Two of these stand between a drone's hub and its battery tray. The tray rests mainly on cross-braces, and these pieces keep it from rocking.

- Measured from the tray's top face, the underside of the hub plate is 114.5 mm up.
- An M4 bolt comes down through the hub and projects 10 mm below the plate. An M4 screw comes up through the tray and projects 8 mm above it. Both are on the piece's axis.
- That axis is 92.4 mm from the craft's centreline. The largest batteries end at 85 mm.
- If these two carried both batteries alone in a 4 g landing, each would see 43 N.
- Spray mist reaches the place.
- Build rate: 40 a year.

The length is settled by the gap, 114.5 mm, and both ends must be square so that tray and hub stay parallel. Turning gives that directly: bar is faced, drilled and tapped at each end.

I use 8 mm 6061 bar. Around an M4 thread it leaves a 2 mm wall, and 43 N over that section is little more than 1 MPa. The thread therefore decides the diameter, not the load. The bar's side stays 3.4 mm clear of the largest battery.

Each thread is 12 mm deep, so neither the 10 mm bolt end nor the 8 mm screw end can bottom before it clamps. The tapping drill goes 3 mm deeper to give the tap room. The outer edge of each end has a 0.5 mm chamfer. The outside is anodised black with the threads masked.

CAD program (build123d, mm):

```python
"""Hanger post."""

from build123d import *

BASE = (Align.CENTER, Align.CENTER, Align.MIN)
UP, DOWN = (0, 0, 1), (0, 0, -1)
PLATE_T = 2.5  # hub and motor plates, 6061
SHEET_T = 2
ARM_Z = 460
ARM_W = 20
ARM_BOTTOM = ARM_Z - ARM_W / 2
HUB_BOTTOM = ARM_BOTTOM - PLATE_T
TRAY_Z = 331
TRAY_TOP = TRAY_Z + SHEET_T
POST_D = 8
POST_TAP = 12
POST_L = HUB_BOTTOM - TRAY_TOP


def facing(point, way, across=None):
    """A place whose z points along way."""
    return Location(Plane(point, x_dir=across, z_dir=way))


with BuildPart() as post:
    Cylinder(POST_D / 2, POST_L, align=BASE)
    chamfer(post.edges().filter_by(GeomType.CIRCLE), 0.5)
    with Locations(facing((0, 0, POST_L), UP), facing((0, 0, 0), DOWN)):
        Hole(2, POST_TAP)
        Hole(3.3 / 2, POST_TAP + 3)

result = post.part
```
